Dry body of a small swimming robot for chlorinated pools, 2 m deep; 150 a year. Datum: body axis, y aft from the dome collar's front face, z up.

- Nose ring: shoulder at y 12, pilot R 46.5 to y 31.2, then a 2.5 mm O-ring on R 43.8 at y 33.5. A 2 mm pin at its top, y 13.6, stands out to R 48.3 and keeps the ring from turning in the body.
- Collar: bore R 48.75 to y 24.7; four 12 mm tabs, 45° off vertical, run to y 35, with M3 screws at y 29.5.
- Stern plug: R 33.3, O-ring on R 31.5 at y 216, flange at y 222, six M3 on R 37.8.
- Top panel: 28 x 77, centre y 138, underside z 43.2, eight M2 at x ±11, pitch 23.6, on a 1.5 mm gasket.
- Four M12 sockets: y 49, 22° and 68° each side of the top.
- Side arms: x ±53.2, M3 at y 59 and 93, z -1 and -11, up to 180 N pull each.
- Ballast posts: z -54, M3 at x ±12, y 60 and 140.
- Tray: fixed to the nose ring, and drawn out through the nose with it. Its two wings, top z -24.8, reach out to x ±35.8 and run under ribs in the bore.

Two half shells would need a long straight seam to seal, so this is one ABS injection moulding, open at nose and stern. The core draws out of the nose, and the bore narrows aft by 0.6° a side. The body's round walls are 3.3 to 4.1 mm, and the nose under the collar is 1.7 to 2 mm. Pressure hardly counts: 0.02 MPa x 50 / 3.5 is 0.3 MPa.

Slides form the panel's recess and the raised pads for arms and ballast, which hold melted-in inserts. The sockets get flat seats inside and out, 6.5 mm apart. Their holes are drilled and broached afterwards, which saves four slides.

The panel's ledge is the thin place, 1.4 mm at its front end. Its screw holes are wet, so they are blind, and two ribs under them keep 1.5 mm of ABS below each. Pockets in the nose take the collar's tabs, and two notches there let a screwdriver in.

The model, in CadQuery:

```python
"""Hull."""

from math import cos, radians, sin, tan
import cadquery as cq

M3_CLEAR = 3.4
INSERT_D = 4
INSERT_HOLE_L = 5.5
PANEL_PLAY = 0.2
FLAT_DEPTH = 0.7
SIDES = (1, -1)  # left, right
DRAFT = 0.6  # of the moulded pieces
SLOPE = tan(radians(DRAFT))
SHUT_OFF = 3  # the sides of the pockets for the collar's tabs lean, since steel shuts on steel along them
HULL_R, WALL = 50, 3.5
NOSE_Y, NOSE_R, SEAM_Y = 12, 48.5, 25  # the nose runs on under the collar
TAPER_Y, STERN_Y, STERN_R = 115, 222, 42
MOUTH_R, NOSE_BORE_R, NOSE_RAMP, RING_END_Y = 46.8, 45.8, (31.3, 33), 38.5  # the O-ring, R 46.3, clears the screw holes by 0.3 and is first squeezed on the ramp
PRY_W = 10
PRY_DEPTH = 1.5
KEY_D = 2
KEY_Y = 13.6
STERN_BORE_R, STERN_BORE_Y, STERN_TUBE_R, STERN_SCREW_R, STERN_SCREWS = 33.5, 213.5, 36.3, 37.8, 6
RECESS_Y, RECESS_L, FACET_Z, RECESS_W, RECESS_Z = 140, 88, 44, 35, 42.5
CEILING_Y, CEILING_Z = RECESS_Y - RECESS_L / 2 - WALL, 40.7  # the flat under the recess, which runs out aft so that the core draws
PANEL_W = 28
PANEL_L = 77
PANEL_Y = 138
PANEL_Z = 43.2
PANEL_LAND = 3.2
GASKET_GAP = 1.2
PANEL_SCREW_X = 11
PANEL_SCREW_PITCH = 23.6
PANEL_SCREW_ROWS = 4
PANEL_BOSS_R = 3.6
PANEL_INSERT_D = 3
PANEL_HOLE_L = 3.2
LAND_Z = PANEL_Z - GASKET_GAP
SILL_Y, SILL_Z, SILL_W, SILL_DRAFT = 99, 38.5, 6, 0.5  # two ribs under the ceiling keep 1.5 between the panel's screw holes, which are wet, and the dry room
GUIDE_X, GUIDE_Z, GUIDE_T, GUIDE_RAMP = 33.3, -22.5, 1.5, (52, 57)  # two ribs low in the bore keep the drawn tray from tipping
PORT_Y, SERVO_PORT, HARNESS_PORT = 49, 22, 68  # sockets, in degrees from the top
PORT_SEAT_R, PORT_PAD_D = 51.2, 19
INNER_SEAT_R = 44.7  # flats inside for the sockets' seals, which run out aft so that the core draws
PAD_X, PAD_Y, PAD_SPAN, PAD_Z, PAD_PITCH, PAD_W, PAD_HOLE_L = 53.2, 76, 34, -6, 10, 8.5, 5  # flank pads for the outriggers
BALLAST_Y = 100
BALLAST_Z = -54
KEEL_HOLE_L = 7
BALLAST_PITCH = (24, 80)
TAB_W = 12
TAB_END_Y = 35
TAB_SCREW_Y = 29.5
TAB_ANGLES = (45, 135, 225, 315)
SOCKET_D = 12
NOSE_GROOVE_Y = 33.5


def outline(points, plane="XY"):
    return cq.Workplane(plane).polyline(points).close()


def round_hull(angle, r, y):
    """On the hull at an angle from the top, z outward."""
    return cq.Location((0, 0, 0), (0, 1, 0), angle) * cq.Location((0, y, r))


def with_flat(d, play=0):
    """The section of a fitting's thread, or with play that of its hole; the flat looks to +y."""
    r = (d + play) / 2
    flat_y = r - FLAT_DEPTH
    half = (r**2 - flat_y**2) ** 0.5
    return cq.Workplane("XY").moveTo(-half, flat_y).threePointArc((0, -r), (half, flat_y)).close()


AFT = (0, 1, 0)
PORT_ANGLES = [s * a for a in (SERVO_PORT, HARNESS_PORT) for s in SIDES]
PORTS = [round_hull(a, PORT_SEAT_R, PORT_Y) * cq.Location((0, 0, 0), (1, 0, 0), -DRAFT) for a in PORT_ANGLES]  # square to the flats inside
PANEL_SPOTS = [(s * PANEL_SCREW_X, (k - (PANEL_SCREW_ROWS - 1) / 2) * PANEL_SCREW_PITCH) for s in SIDES for k in range(PANEL_SCREW_ROWS)]
STERN_ANGLES = [360 / STERN_SCREWS * (k + 0.5) for k in range(STERN_SCREWS)]
PAD_SPOTS = [(PAD_Y + a * PAD_SPAN / 2, PAD_Z + b * PAD_PITCH / 2) for a in SIDES for b in SIDES]
BALLAST_SPOTS = [(a * BALLAST_PITCH[0] / 2, BALLAST_Y + b * BALLAST_PITCH[1] / 2) for a in SIDES for b in SIDES]


def on_circle(angles, r):
    """Round the hull's axis, as (x, z)."""
    return [(r * sin(radians(a)), r * cos(radians(a))) for a in angles]


def drafted(r, y0, y1, draft=DRAFT):
    """The radius at y1 of a wall that narrows from r at y0."""
    return r - tan(radians(draft)) * abs(y1 - y0)


def rib_outline(middle, width, y0):
    """As (y, across): a rib that widens with the draft from y0 to the stern."""
    half = width / 2 + SLOPE * (STERN_Y - y0)
    return [(y0, middle - width / 2), (STERN_Y, middle - half), (STERN_Y, middle + half), (y0, middle + width / 2)]


def hull_guides():
    edge = [(HULL_R - 2 * WALL, GUIDE_RAMP[0]), (GUIDE_X, GUIDE_RAMP[1]), (drafted(GUIDE_X, GUIDE_RAMP[1], STERN_Y), STERN_Y)]
    between = outline(edge + [(-x, y) for x, y in edge[::-1]]).extrude(HULL_R, both=True)
    return outline(rib_outline(GUIDE_Z, GUIDE_T, GUIDE_RAMP[0]), "YZ").extrude(HULL_R, both=True).cut(between)


def panel_opening(inset=0):
    """It runs inside the screws, so that the gasket shuts their holes off too."""
    bosses = cq.Workplane("XY").pushPoints(PANEL_SPOTS).circle(PANEL_BOSS_R + inset).extrude(1)
    return (
        cq.Workplane("XY")
        .rect(PANEL_W - 2 * PANEL_LAND - 2 * inset, PANEL_L - 2 * PANEL_LAND - 2 * inset)
        .extrude(1)
        .cut(bosses)
        .edges("|Z")
        .filter(lambda e: abs(e.Center().x) > PANEL_SCREW_X - 1 or abs(e.Center().y) > PANEL_L / 2 - PANEL_LAND - 1)
        .fillet(1.5 - inset)
        .faces("<Z")
        .wires()
        .val()
    )


def hull_room():
    """The dry room, as the mould's core forms it."""
    floor = STERN_Y - WALL
    room = (
        cq.Workplane("XY")
        .moveTo(0, STERN_BORE_Y)
        .lineTo(0, NOSE_Y)
        .lineTo(MOUTH_R + 0.5, NOSE_Y)
        .lineTo(MOUTH_R, NOSE_Y + 1.5)
        .lineTo(drafted(MOUTH_R, NOSE_Y + 1.5, NOSE_RAMP[0]), NOSE_RAMP[0])
        .lineTo(NOSE_BORE_R + SLOPE * (NOSE_GROOVE_Y - NOSE_RAMP[1]), NOSE_RAMP[1])
        .lineTo(drafted(NOSE_BORE_R, NOSE_GROOVE_Y, TAPER_Y), TAPER_Y)
        .tangentArcPoint((STERN_R - WALL + 0.4, floor), relative=False)
        .lineTo(STERN_TUBE_R + 0.2, floor)
        .lineTo(STERN_TUBE_R, STERN_BORE_Y)
        .close()
        .revolve(360, (0, 0, 0), (0, 1, 0))
    )
    for x, z in on_circle(STERN_ANGLES, STERN_SCREW_R):  # bosses for the stern's inserts
        room = room.cut(cq.Solid.makeCone(3.9, 4.1, STERN_Y - STERN_BORE_Y, cq.Vector(x, STERN_BORE_Y, z), cq.Vector(AFT)))
    start = RING_END_Y + 0.5
    seat = outline(
        [(start, HULL_R), (start, INNER_SEAT_R + SLOPE * (PORT_Y - start)), (STERN_BORE_Y, drafted(INNER_SEAT_R, PORT_Y, STERN_BORE_Y)), (STERN_BORE_Y, HULL_R)], "YZ"
    ).extrude(SOCKET_D, both=True)
    for angle in PORT_ANGLES:
        room = room.cut(seat.rotate((0, 0, 0), AFT, angle))
    ceiling = [(CEILING_Y, HULL_R), (CEILING_Y, CEILING_Z), (STERN_Y, drafted(CEILING_Z, CEILING_Y, STERN_Y)), (STERN_Y, HULL_R)]
    room = room.cut(outline(ceiling, "YZ").extrude(HULL_R, both=True))
    # the sills
    below = outline([(SILL_Y, 0), (SILL_Y, SILL_Z), (STERN_Y, drafted(SILL_Z, SILL_Y, STERN_Y, SILL_DRAFT)), (STERN_Y, 0)], "YZ").extrude(HULL_R, both=True)
    for s in SIDES:
        room = room.cut(outline([(x, y) for y, x in rib_outline(s * PANEL_SCREW_X, SILL_W, SILL_Y)]).extrude(HULL_R).cut(below))
    return room.cut(hull_guides())


def tab_pocket():
    """At the top of the hull."""
    half, length = (TAB_W + 0.6) / 2, TAB_END_Y - SEAM_Y + 0.3
    end = half - length * tan(radians(SHUT_OFF))
    nose = outline([(0, NOSE_Y), (NOSE_R, NOSE_Y), (NOSE_R + SLOPE * (RING_END_Y - NOSE_Y), RING_END_Y), (0, RING_END_Y)]).revolve(360, (0, 0, 0), (0, 1, 0))
    return (
        cq.Workplane("XY", origin=(0, SEAM_Y, NOSE_R - 1))
        .polyline([(-half, 0), (half, 0), (end, length), (-end, length)])
        .close()
        .extrude(4)
        .cut(nose)
    )


def hull_skin():
    hull = (
        cq.Workplane("XY")
        .moveTo(STERN_R, STERN_Y)
        .lineTo(STERN_BORE_R + 0.6, STERN_Y)
        .lineTo(STERN_BORE_R + 0.04, STERN_Y - 1.5)
        .lineTo(STERN_BORE_R - 0.04, STERN_BORE_Y)
        .lineTo(0, STERN_BORE_Y)
        .lineTo(0, NOSE_Y)
        .lineTo(NOSE_R, NOSE_Y)
        .lineTo(NOSE_R + SLOPE * (SEAM_Y - NOSE_Y), SEAM_Y)
        .lineTo(HULL_R, SEAM_Y)
        .lineTo(drafted(HULL_R, SEAM_Y, TAPER_Y), TAPER_Y)
        .tangentArcPoint((STERN_R, STERN_Y), relative=False)
        .close()
        .revolve(360, (0, 0, 0), (0, 1, 0))
    )
    port_pad = cq.Solid.makeCone(PORT_PAD_D / 2 + 1.8, PORT_PAD_D / 2, 4, cq.Vector(0, 0, -4), cq.Vector(0, 0, 1))
    for port in PORTS:
        hull = hull.union(port_pad.moved(port))
    spread = 2 * 7.5 * tan(radians(2))
    for s in SIDES:
        for a in SIDES:
            pad = (
                cq.Workplane(cq.Plane((s * PAD_X, PAD_Y + a * PAD_SPAN / 2, PAD_Z), AFT, (-s, 0, 0)))
                .slot2D(PAD_PITCH + PAD_W, PAD_W, 90)
                .workplane(offset=7.5)
                .slot2D(PAD_PITCH + PAD_W + spread, PAD_W + spread, 90)
                .loft(ruled=True)
            )
            hull = hull.union(pad)
    for x, y in BALLAST_SPOTS:
        hull = hull.union(cq.Solid.makeCone(PAD_W / 2, PAD_W / 2 + 0.3, 8.5, cq.Vector(x, y, BALLAST_Z), cq.Vector(0, 0, 1)))
    return hull


def moulded_hull():
    hull = hull_skin().cut(hull_room())
    pocket = tab_pocket()
    for angle in TAB_ANGLES:
        hull = hull.cut(pocket.rotate((0, 0, 0), AFT, angle))
    spread = 2 * 15 * tan(radians(1))
    for width, z in ((HULL_R + 4, FACET_Z), (RECESS_W, RECESS_Z)):  # the facet and its recess
        length = RECESS_L + 2 * tan(radians(1)) * (z - RECESS_Z)
        hull = hull.cut(
            cq.Workplane("XY", origin=(0, RECESS_Y, z))
            .rect(width, length)
            .workplane(offset=15)
            .rect(width + spread, length + spread)
            .loft(ruled=True)
        )
    # the gasket's bed
    hull = hull.cut(cq.Workplane("XY", origin=(0, PANEL_Y, LAND_Z)).rect(PANEL_W + 0.6, PANEL_L + 0.6).extrude(3).edges("|Z").fillet(1.3))
    opening = cq.Solid.makeLoft([panel_opening(6 * tan(radians(2))).moved(cq.Location((0, 0, -6))), panel_opening()], True)
    hull = hull.cut(opening.moved(cq.Location((0, PANEL_Y, LAND_Z))))
    hull = hull.cut(cq.Workplane("XY", origin=(0, PANEL_Y, PANEL_Z)).pushPoints(PANEL_SPOTS).circle(PANEL_INSERT_D / 2).extrude(-PANEL_HOLE_L))
    pry = cq.Workplane("XY").box(PRY_W, 2 * PRY_DEPTH, 2 * WALL).val()
    for angle in (90, 270):
        hull = hull.cut(pry.moved(round_hull(angle, NOSE_R, NOSE_Y)))
    hull = hull.cut(cq.Workplane("XY", origin=(0, NOSE_Y, NOSE_R)).box(KEY_D + 0.2, 2 * (KEY_Y - NOSE_Y) + KEY_D + 0.6, 2 * WALL))
    for s in SIDES:
        hull = hull.cut(cq.Workplane("YZ", origin=(s * PAD_X, 0, 0)).pushPoints(PAD_SPOTS).circle(INSERT_D / 2).extrude(-s * PAD_HOLE_L))
    hull = hull.cut(cq.Workplane("XY", origin=(0, 0, BALLAST_Z)).pushPoints(BALLAST_SPOTS).circle(INSERT_D / 2).extrude(KEEL_HOLE_L))
    return hull.cut(
        cq.Workplane("XZ", origin=(0, STERN_Y, 0)).pushPoints(on_circle(STERN_ANGLES, STERN_SCREW_R)).circle(INSERT_D / 2).extrude(INSERT_HOLE_L)
    )


hull = moulded_hull()
tab_hole = cq.Workplane("XY").circle(M3_CLEAR / 2).extrude(-6).val()
for angle in TAB_ANGLES:
    hull = hull.cut(tab_hole.moved(round_hull(angle, HULL_R, TAB_SCREW_Y)))
socket_hole = with_flat(SOCKET_D, PANEL_PLAY).extrude(-8).val()
for port in PORTS:
    hull = hull.cut(socket_hole.moved(port))

result = hull
```
